A servo motor's front bearing, 62 mm outside, stands 2 mm out of the back of its aluminium hub, and this part keeps its outer ring from moving rearward under 343 N of shaft thrust. Three M4 screws come through the hub from the front at radius 36.5, 120 degrees apart, and end 4 mm behind the hub's face; nobody can reach behind to hold a nut. The part must slip over a 40 mm shaft collar, touch the outer ring only (its face runs from 52 to 62 mm), and stay within radius 43.5 and 6.2 mm of the hub's face, where the potted winding begins; 20,000 a year.

Since the screws can't have nuts, the plate carries the threads. That asks for steel, and 4 mm of DC01 gives M4 a thread as long as its diameter, with the screw ends flush. Each screw takes only 343/3 = 114 N of thrust.

A flat plate behind the ring would lie 2 mm further back, nearer the winding. I cup it instead: a recess 62.2 mm wide and 2 mm deep takes the protruding ring, and a 2 mm lip with a 52 mm bore holds it. The back then lies 4 mm from the hub, 2.2 mm clear of the resin.

The outline is a rounded triangle, 41.5 mm out at the screws and 34 mm between them. It is blanked with its bore in one die stroke. The recess is turned, because its depth decides how the ring sits, and the threads follow. Zinc plating keeps rust out of the motor.

The part in FreeCAD (millimetres):

```python
"""Bearing retainer. z = 0 is its back, toward the winding; the cupped face at z = 4 lies on the hub's face."""

import math
import FreeCAD as App
import Part
from FreeCAD import Vector

FRONT_OD = 62
RETAINER, RETAINER_BORE, RETAINER_SIDE, RETAINER_TIP = 4, 52, 34, 41.5
RETAINER_CUP, RETAINER_CUP_D = 2, FRONT_OD + 0.2  # it cups the bearing, and so keeps 2.2 from the potted winding
RETAINER_SCREW_R = 36.5


def turn(points, angle):
    """Points (x, y) turned about the origin."""
    c, s = math.cos(math.radians(angle)), math.sin(math.radians(angle))
    return [(x * c - y * s, x * s + y * c) for x, y in points]


def circle(radius, count, start=0):
    """Points evenly spaced on a circle."""
    return [turn([(radius, 0)], start + 360 * k / count)[0] for k in range(count)]


def slope(angle):
    return math.tan(math.radians(angle))


RETAINER_SCREWS = circle(RETAINER_SCREW_R, 3)


def retainer_corners():
    wide = (2 * RETAINER_SIDE - RETAINER_TIP) * slope(30)
    return [c for k in range(3) for c in turn([(RETAINER_TIP, -wide), (RETAINER_TIP, wide)], 120 * k)]


def make_bearing_retainer():
    points = [Vector(x, y, 0) for x, y in retainer_corners()]
    plate = Part.Face(Part.makePolygon(points + points[:1])).extrude(Vector(0, 0, RETAINER))
    plate = plate.makeFillet(10, [e for e in plate.Edges if e.BoundBox.ZLength > RETAINER / 2])

    plate = plate.cut(Part.makeCylinder(RETAINER_BORE / 2, RETAINER))
    plate = plate.cut(Part.makeCylinder(RETAINER_CUP_D / 2, RETAINER_CUP, Vector(0, 0, RETAINER - RETAINER_CUP)))
    rim = [e for e in plate.Edges if e.isClosed() and e.CenterOfMass.z > RETAINER - 0.01]
    plate = plate.makeChamfer(0.3, rim)

    for x, y in RETAINER_SCREWS:
        plate = plate.cut(Part.makeCylinder(4 / 2, RETAINER, Vector(x, y, 0)))
    return plate


result = make_bearing_retainer()
Part.show(result)
```
